- Lower half of a spray trap on top of a distilling stem. Steam carries lye droplets up; they must fall back down the stem.
- Datum: stem axis, and the stem's upper end, z = 0. The stem is 16 mm outside, 12 mm inside.
- A 12 mm vapour tube leaves sideways, with its axis at z = 29. Inside the trap it turns up along the stem axis and opens at z = 72, under the cover.
- A cover closes the trap from above; its rim will be made to match this piece.
- Steam: 0.8 g/s, about 1.3 L/s. It should slow to 0.6 m/s or less.
- Room: a console wall stands 42 mm from the axis.
- 100 °C, strong lye, light load.
- 120 a year.

In the stem's bore the steam moves at about 12 m/s and carries spray with it. A bowl 58 mm wide inside has 2,640 mm² and slows it to 0.5 m/s, so droplets can fall. Beside the vapour tube's bend about 2,400 mm² are left, which makes 0.56 m/s, still under 0.6. With a 1 mm wall it is 60 mm outside and leaves 12 mm to the console.

The shape is round and thin, so it is spun from 1 mm 316 sheet. A former is cheap enough for 120 a year, where press tools are not. The draw is deep, so it takes two stages with an anneal between.

The floor slopes from the wall down to a narrow flat round the 16.2 mm stem hole, level with the stem's end, and lye drains back once the steam stops. While steam rises at 12 m/s little can run down, as a 12 mm bore with square ends floods at about 7 to 11 m/s. The rest gathers over the stem's open end, where the steam blows through it and throws up new spray. So as drawn the trap misses the need that droplets fall back down the stem while it distils. The stem must be 18 mm outside and 16 mm inside, and the hole here 18.2 mm: the steam then rises at 6.7 m/s, and such a bore floods at about 8 to 12 m/s. With either stem, it must stay on its flask until the bowl has drained. The straight wall rises to z = 41, which leaves a plain band for the 12.2 mm vapour hole and a square rim for welding on the cover.

The part in build123d (millimetres):

```python
"""Splash head."""

from build123d import *

SKIN = 1
STEM_D = 16
BOWL_R, BOWL_H = 29, 41  # inside of each half of the splash head
SPLASH_BOWL = [((STEM_D + 0.2) / 2, 0), (13, 0, 4), (BOWL_R, 12, 10), (BOWL_R, BOWL_H)]
VAPOUR_D = 12
VAPOUR_Z = 29
ADD, CUT = Mode.ADD, Mode.SUBTRACT


def outline(points):
    """A closed sketch through (u, v) or (u, v, corner radius)."""
    with BuildSketch(mode=Mode.PRIVATE) as sketch:
        Polygon(*[p[:2] for p in points], align=None)
        for u, v, radius in (p for p in points if len(p) > 2 and p[2]):
            fillet(sketch.vertices().sort_by_distance((u, v, 0))[0], radius)
    return sketch.sketch


def pad(sketch, start, end, axis="z", mode=ADD, at=Location()):
    plane, way = {"x": (Plane.YZ, Vector(1, 0, 0)), "y": (Plane.XZ, Vector(0, 1, 0)), "z": (Plane.XY, Vector(0, 0, 1))}[axis]
    extrude(at * Pos(way * start) * plane.location * sketch, amount=end - start, dir=(at * Pos(way)).position - at.position, mode=mode)


def boss(d, start, end, places=((0, 0),), axis="z", mode=ADD, at=Location()):
    with BuildSketch(mode=Mode.PRIVATE) as sketch:
        with Locations(*places):
            Circle(d / 2)
    pad(sketch.sketch, start, end, axis, mode, at)


def hole(d, start, end, places=((0, 0),), axis="z", at=Location()):
    boss(d, start, end, places, axis, CUT, at)


def turned(points, mode=ADD, at=Location()):
    """Revolves (diameter, z) or (diameter, z, corner radius) about z."""
    revolve(at * Plane.XZ.location * outline([(p[0] / 2, *p[1:]) for p in points]), Axis.Z.located(at), mode=mode)


def spun(inside, t):
    """A shell of sheet round the profile (r, z, corner radius) of its mandrel."""
    points = [Vector(*p[:2]) for p in inside]
    ways = [(b - a).normalized() for a, b in zip(points, points[1:])]
    outside = []
    for corner, p, a, b in zip(inside, points, [ways[0], *ways], [*ways, ways[-1]]):
        q = p + Vector(a.Y + b.Y, -a.X - b.X) * (t / (1 + a.dot(b)))
        outside.append((q.X, q.Y, *[radius + t for radius in corner[2:]]))
    turned([(2 * r, *rest) for r, *rest in outside + inside[::-1]], at=Rot(0, 0, 180))


with BuildPart() as p:  # the vapour leaves by a tube that opens under the cover; spray runs back down the stem into the flask once the steam stops
    spun(SPLASH_BOWL, SKIN)
    hole(VAPOUR_D + 0.2, 0, 2 * BOWL_R, [(0, VAPOUR_Z)], "x")

result = p.part
```
